Behind a conveyor motor turns a fan, 116 mm across, that needs a cover to keep fingers of 12 mm out of the inlet and lead the air forward over the motor's fins. From the end face of the motor's frame, the fan lies at 22 to 44 mm, and four ears at 45 degrees offer radial M4 threads at 8.5 mm, on seats 73 mm from the axis; the frame ends in a rim 120 mm across with fins inside a 130 mm square, and a terminal box overhangs the space 69.5 mm above the axis. The frame's pad under that box is 65 mm wide, rises to 68 mm above the axis and ends 2.5 mm before the end face. It is knocked and hosed down in use; the yearly need is 5,000.

The terminal box limits the height, so the cowl is 136 mm across its flats and passes under the box with 1.5 mm to spare. The corners have a radius of 53.5 mm, which brings their inside exactly onto the ears at 73 mm. Such wide corners also suit drawing, so the cowl is one drawn piece of 1 mm DC01.

Its rim reaches 2 mm over the frame, which leaves 0.5 mm to the pad under the box. Between the flats and the frame's rim there is a 7 mm gap. At the sides and below, the fins stand in it, so the air goes where the heat is; on top the pad all but shuts it over a width of 65 mm, and the air leaves beside the pad. The last 10 mm narrow to 118 mm.

The end is pierced with 81 square holes of 7 mm, together about 39 cm2. A 12 mm finger cannot pass them, and the fan is another 13 mm behind. Webs of 2.5 mm remain between the holes. Four 4.5 mm holes take the screws.

CAD program (build123d, mm):

```python
"""Cowl. Z runs back from its rim, which lies 2 mm in front of the frame's end face.

COWL_X and COWL_SCREW_X count from the gear housing's front face, 261 mm before that end face.
"""

import math
from build123d import *

CLEAR = {2.5: 2.9, 4: 4.5, 5: 5.5, 6: 6.6, 12: 13.5}


def polar(radius, angle, centre=(0, 0)):
    return centre[0] + radius * math.cos(math.radians(angle)), centre[1] + radius * math.sin(math.radians(angle))


REAR_EAR_R = 73
DIAGONALS = (45, 135, 225, 315)
COWL_X, COWL_L, COWL_T, COWL_SCREW_X = 259, 60, 1, 269.5
COWL_ROWS = [(0, 136, 53.5), (50, 136, 53.5), (COWL_L, 118, 47)]  # from the rim: depth, across flats, corner radius
GRILLE_HOLE, GRILLE_PITCH, GRILLE_R = 7, 9.5, 48
GRILLE = [(i * GRILLE_PITCH, j * GRILLE_PITCH) for i in range(-5, 6) for j in range(-5, 6) if math.hypot(i, j) * GRILLE_PITCH < GRILLE_R]


def cowl_screw_planes(z):
    return [Plane((*polar(REAR_EAR_R, a), z), z_dir=polar(1, a)) for a in DIAGONALS]


def cowl_form(inset):
    """The cowl as a full body, its skin moved in by inset."""
    with BuildPart() as form:
        for (z, across, radius), sink in zip(COWL_ROWS, (0, 0.4, 1)):
            side = inset * (1 if sink < 1 else 0.45)
            with BuildSketch(Plane.XY.offset(z - sink * inset)):
                RectangleRounded(across - 2 * side, across - 2 * side, radius - side)
        loft(ruled=True)
        fillet([e for e in form.edges() if e.bounding_box().size.Z < 0.01 and e.center().Z > COWL_L / 2], 6 - inset)
    return form.part


with BuildPart() as cowl:
    add(cowl_form(0))
    add(cowl_form(COWL_T), mode=Mode.SUBTRACT)
    with BuildSketch(Plane.XY.offset(COWL_L)), Locations(*GRILLE):
        RectangleRounded(GRILLE_HOLE, GRILLE_HOLE, 1)
    extrude(amount=-COWL_T, mode=Mode.SUBTRACT)
    with Locations(*cowl_screw_planes(COWL_SCREW_X - COWL_X)):
        Cylinder(CLEAR[4] / 2, 6, mode=Mode.SUBTRACT)

result = cowl.part
```
